Four of these shafts pass the drive round the corners of a robot's wrist, 1,200 a year in all, each turning at up to 6,000 rpm with 1.67 Nm in both directions. Counted from the point where the mitre gears' axes cross, a mitre gear with an 8 mm D-bore ends at 20 mm, backed by a 0.5 mm shim; a bearing of 8 mm bore sits at 20.5 to 25.5 mm, a loose spacer follows, a bearing of 9 mm bore sits at 33 to 38 mm with an inner ring 12 mm across, and a pulley fills 39 to 48 mm, with an 8 mm D-bore from 40 to 47 mm between two flanges bored 8.2 mm round. One of the three pulleys has no flanges and fills only 40 to 47 mm. Both inner rings are pressed on from the gear's end; in one place a reducer cam replaces the pulley and pulls away with 43 N, so it needs an M3 screw in the shaft's end.

Everything but the pulley comes on from one end, so the shaft steps down toward it. The larger bearing passes the 8 mm part freely and is tight only on its own 9.009 mm seat. The smaller one slides over the gear's 7.99 mm seat before it meets 8.009 mm. Neither press fit drags over another's seat. The 0.009 mm is the grip as drawn: the seats are turned to k5, 0.001 to 0.007 mm over 8 and 9 mm, and the rings' slightly undersize bores give the rest.

A collar 10.8 mm across and 1 mm wide stops the larger bearing. It touches the inner ring only. The flanged pulleys sit against its other side, and the plain one stops at the end of its flat, 1 mm further out.

Torque that reverses goes through shape, not friction: two flats, 3 mm from the axis, fit the D-bores. At the flats 1.67 Nm makes about 25 MPa. The 42CrMo4 bar is heat-treated before turning, so that nothing warps afterwards, and both journals are turned in one chucking.

All four shafts get the M3 thread, though only one uses it: one part number instead of two.

The part in CadQuery (millimetres):

```python
"""Mitre shaft."""

import math
import cadquery as cq

SHAFT_D, FLAT_Y = 8, 3  # all wrist shafts and their flats
BEARING_GRIP, BEARING_SLIP = 0.009, 0.01  # one ring of each C3 ball bearing is pressed (k5, M6), and the other slides (H7, g6)
SHIM_T = 0.5
MITRE_BACK = 20
MITRE_L = 13
CARTRIDGE_IN = MITRE_BACK + SHIM_T
CARTRIDGE_OUT = 38
BEARING_W = 5
PULLEY_BEARING_BORE = 9
PULLEY_AT = 39
PULLEY_W = 9
DRILL_POINT = 118

SHAFT_IN = MITRE_BACK - MITRE_L
SHAFT_OUT = PULLEY_AT + PULLEY_W
JOURNAL_R = (SHAFT_D + BEARING_GRIP) / 2
WHEEL_SEAT_R, PULLEY_JOURNAL_R, SHAFT_STEP = (SHAFT_D - BEARING_SLIP) / 2, (PULLEY_BEARING_BORE + BEARING_GRIP) / 2, CARTRIDGE_OUT - BEARING_W + 0.3
SPACER_D = 10.8
SHAFT_NOSE = [(WHEEL_SEAT_R - 0.4, SHAFT_IN), (WHEEL_SEAT_R, SHAFT_IN + 0.4), (WHEEL_SEAT_R, CARTRIDGE_IN), (JOURNAL_R, CARTRIDGE_IN + 0.5), (JOURNAL_R, SHAFT_STEP),
              (PULLEY_JOURNAL_R, SHAFT_STEP + 0.5), (PULLEY_JOURNAL_R, CARTRIDGE_OUT), (SPACER_D / 2, CARTRIDGE_OUT)]
SHAFT_TAIL = [(JOURNAL_R - 0.4, SHAFT_OUT), (JOURNAL_R, SHAFT_OUT - 0.4), (JOURNAL_R, PULLEY_AT), (SPACER_D / 2, PULLEY_AT)]
SCREW_M, SCREW_PITCH, SCREW_THREAD = 3, 0.5, 8
SCREW_DRILL_R = (SCREW_M - SCREW_PITCH) / 2
SCREW_DEPTH = SCREW_THREAD + 1.6 * SCREW_PITCH
SCREW_POINT = SCREW_DRILL_R / math.tan(math.radians(DRILL_POINT / 2))


def flat(z0, z1):
    """The stock beyond a flat that runs from z0 to z1."""
    return cq.Workplane("XY", origin=(FLAT_Y, 0, z0)).box(5, 16, z1 - z0, centered=(False, True, False))


shaft = (
    cq.Workplane("XZ")
    .polyline([(0, SHAFT_IN), *SHAFT_NOSE, *reversed(SHAFT_TAIL), (0, SHAFT_OUT)])
    .close()
    .revolve(360, (0, 0), (0, 1))
)

# end screw
end_screw = (
    cq.Workplane("XZ", origin=(0, 0, SHAFT_OUT))
    .polyline([
        (0, -SCREW_DEPTH - SCREW_POINT),
        (SCREW_DRILL_R, -SCREW_DEPTH),
        (SCREW_DRILL_R, -SCREW_THREAD),
        (SCREW_M / 2, -SCREW_THREAD),
        (SCREW_M / 2, 0.5),
        (0, 0.5),
    ])
    .close()
    .revolve(360, (0, 0), (0, 1))
)

result = (
    shaft
    .cut(flat(SHAFT_IN - 4, CARTRIDGE_IN - 0.1))  # gear flat
    .cut(flat(PULLEY_AT + 1, SHAFT_OUT + 4))  # pulley flat
    .cut(end_screw)
)
```
